The robot speaks through its chest, and this part covers the opening in front of the loudspeaker. Sound must get out and fingers must stay out. It is also one of the first things that people look at.

It lies in a pocket in the chest's front, 1 mm deep, and should finish flush. From the pocket's lower edge, on the centre line:
- The pocket is a trapezoid, 154 mm wide at the bottom, 80.5 mm at the top and 50 mm high.
- A ledge 3.5 mm wide runs round inside the pocket's edge.
- The chest is straight from bottom to top. Seen from above it is a 120 mm radius in the middle, running out into flats that fall back at 22 degrees.

The speaker is 90 x 40 mm, about 30 mm behind. Expect prodding and wiping, but no load. Dry rooms; quantity 50 a year.

Flush in a 1 mm pocket means a 1 mm skin, and sheet metal stays stiff enough at that when it is perforated. I use 5052, cut and perforated flat by laser, then rolled to the chest's curve. The chest bends in one direction only, so rolling is enough and no form tool is needed.

The outline keeps about 0.5 mm to the pocket at top and bottom, and the piece is bonded to the ledge.

The holes are 3.6 mm, too small for a finger, in staggered rows at 5.5 mm pitch. That leaves 1.9 mm of metal between neighbours. Nine rows give 175 holes, about 30 % of the face, for the sound. The rows grow shorter toward the top with the trapezoid, and a plain border is left all round. The pitch is measured along the skin, so the pattern stays even where the curve runs out into the flats. It is painted silver.

The part in CadQuery (millimetres):

```python
"""Grille, where it sits on the robot: z is the height above the floor, and the chest faces -y. The middle of the pocket's lower edge is at (0, -98, 1177.5)."""

import math
import cadquery as cq

TORSO_TOP = 1410
CREASE_Z = 1175
front, flank, prow = 98, 22, 120  # front, flank angle, prow radius
GRILLE_Z, GRILLE_HALF, GRILLE_T, GRILLE_PITCH, GRILLE_HOLE = (1178, 1227), (76, 40), 1, 5.5, 3.6


def chest_layer(outer, inner):
    """What lies between two depths under the chest's front: a rounded prow and two flat flanks."""
    a, length = math.radians(flank), 50

    def skin(inset):
        r, y = prow - inset, prow - front
        bend = (r * math.sin(a), y - r * math.cos(a))
        end = (bend[0] + length * math.cos(a), bend[1] + length * math.sin(a))
        return bend, end, (0, y - r)

    (bx0, by0), (ex0, ey0), tip0 = skin(outer)
    (bx1, by1), (ex1, ey1), tip1 = skin(inner)
    return (
        cq.Workplane("XY", origin=(0, 0, CREASE_Z))
        .moveTo(-ex0, ey0)
        .lineTo(-bx0, by0)
        .threePointArc(tip0, (bx0, by0))
        .lineTo(ex0, ey0)
        .lineTo(ex1, ey1)
        .lineTo(bx1, by1)
        .threePointArc(tip1, (-bx1, by1))
        .lineTo(-ex1, ey1)
        .close()
        .extrude(TORSO_TOP - CREASE_Z)
    )


def grille_outline():
    (z0, z1), (w0, w1) = GRILLE_Z, GRILLE_HALF
    return (
        cq.Workplane("XZ")
        .polyline([(-w0, z0), (w0, z0), (w1, z1), (-w1, z1)])
        .close()
        .extrude(120)
        .edges("|Y")
        .fillet(1.5)
    )


def grille_holes():
    """Staggered rows, as (distance along the skin from the middle, z)."""
    (z0, z1), (w0, w1) = GRILLE_Z, GRILLE_HALF
    rows = [z0 + 5.5 + k * GRILLE_PITCH * 0.866 for k in range(9)]
    return [(u, z) for k, z in enumerate(rows) for n in range(-14, 15) if abs(u := (n + k % 2 / 2) * GRILLE_PITCH) < w0 + (w1 - w0) * (z - z0) / (z1 - z0) - 4.5]


holes = []
for u, z in grille_holes():
    turn = max(-flank, min(flank, math.degrees(u / prow)))
    start = cq.Vector(u - prow * math.radians(turn), -prow - 0.5, 0)
    hole = cq.Solid.makeCylinder(GRILLE_HOLE / 2, GRILLE_T + 1, start, cq.Vector(0, 1, 0))
    holes.append(hole.moved(cq.Location(cq.Vector(0, prow - front, z), cq.Vector(0, 0, 1), turn)))

grille = chest_layer(0, GRILLE_T).intersect(grille_outline())
grille = grille.cut(cq.Workplane(obj=cq.Compound.makeCompound(holes)))

result = grille
```
